- Turns a lifting chain round at the foot of a column. The chain is a 16B-1: 25.4 mm pitch, 15.88 mm rollers.
- The driving sprocket above has 17 teeth, and both runs of chain must hang parallel.
- It turns on a 6205 ball bearing (25 x 52 x 15 mm) on a fixed axle. The chain's middle is 3.5 mm from the bearing's inner end face, towards its outer face.
- From the chain's middle it is 30 mm outward to a fixed fork. A 32 mm spacer fills the axle between bearing and fork.
- It carries the chain's take-up tension, not the lifted load, at 28 rpm.
- Dusty, rarely visited. Needed: 120 a year.

Parallel runs need the same pitch circle as the driver, so it also has 17 teeth. The tooth ring is 16 mm wide and 149 mm across the tips.

It is turned from C45 and toothed on the mill. The bearing seat and the rim come from one chucking, so the teeth run true to the bearing. As it transmits no lifting force, the teeth stay unhardened.

The bearing sits almost under the teeth, so the chain hardly tilts it. It goes in from the inner side against a shoulder with a 46 mm bore, and a circlip in a 55 mm groove holds it. The bore leaves room for the 32 mm spacer. The part has no seal and no way for grease, so an open 6205 would not last in the dust: the bearing is a 6205-2RS, sealed on both sides and greased for life, which has the same size.

A 75 mm hub carries the seat beyond the teeth. The part is 24 mm long in all and ends 14 mm short of the fork.

The model, in CadQuery:

```python
"""Idler sprocket.

z runs outward, towards the fork, from the inner face of the teeth. The chain's middle is at z = 8, the bearing's inner end face at z = 4.5.
"""

from math import cos, degrees, pi, radians, sin
import cadquery as cq

PITCH = 25.4
TEETH = 17
PITCH_R = PITCH / 2 / sin(pi / TEETH)
SEAT_R, SEAT_ANGLE, FLANK_R, FLANK_L, TIP_D, TOOTH_W = 8.1, 125, 40, 11, 149, 16
IDLER_BORE = 46
IDLER_DEPTH = 19.5
IDLER_MOUTH = 4.5
IDLER_GROOVE = (55, 2.15)


def polar(r, angle):
    return r * cos(radians(angle)), r * sin(radians(angle))


def chamfered(profile):
    """The corners of a turned profile, given as (diameter, z) or (diameter, z, chamfer), as (r, z)."""
    line = [cq.Vector(p[0] / 2, p[1]) for p in profile]
    points = []
    for k, p in enumerate(line):
        if len(profile[k]) == 3:
            points += [p + (q - p).normalized() * profile[k][2] for q in (line[k - 1], line[(k + 1) % len(line)])]
        else:
            points.append(p)
    return [(p.x, p.y) for p in points]


def turned(profile):
    return cq.Workplane("XZ").polyline(chamfered(profile)).close().revolve(360, (0, 0), (0, 1))


IDLER_FIT = 51.99  # 52 M7, as the outer ring turns
IDLER = [(IDLER_FIT, 0, 0.5), (TIP_D, 0, 2), (TIP_D, TOOTH_W, 2), (75, TOOTH_W), (75, 24, 1),
      (IDLER_BORE, 24, 0.5), (IDLER_BORE, IDLER_DEPTH), (IDLER_FIT, IDLER_DEPTH)]


def tooth_gap():
    """Where the roller seat meets the flank, and where the flank ends, on one side of the first gap."""
    x, y = polar(SEAT_R, 180 - SEAT_ANGLE / 2)
    dx, dy = polar(FLANK_L, 90 - SEAT_ANGLE / 2 + degrees(FLANK_L / 2 / FLANK_R))
    return (PITCH_R + x, y), (PITCH_R + x + dx, y + dy)


def tooth_gaps():
    (x0, y0), (x1, y1) = tooth_gap()
    gap = (
        cq.Workplane("XY")
        .moveTo(x1, y1)
        .radiusArc((x0, y0), FLANK_R)
        .threePointArc((PITCH_R - SEAT_R, 0), (x0, -y0))
        .radiusArc((x1, -y1), FLANK_R)
        .lineTo(x1 + 10, 0)
        .close()
        .extrude(TOOTH_W)
        .val()
    )
    return cq.Workplane("XY").polarArray(0, 0, 360, TEETH).eachpoint(lambda loc: gap.moved(loc))


groove = (
    cq.Workplane("XY")
    .workplane(offset=IDLER_MOUTH - IDLER_GROOVE[1])
    .circle(IDLER_GROOVE[0] / 2)
    .extrude(IDLER_GROOVE[1])
)

sprocket = turned(IDLER)  # seat for a 6205-2RS, sealed against the dust
sprocket = sprocket.cut(groove)
sprocket = sprocket.cut(tooth_gaps())

result = sprocket
```
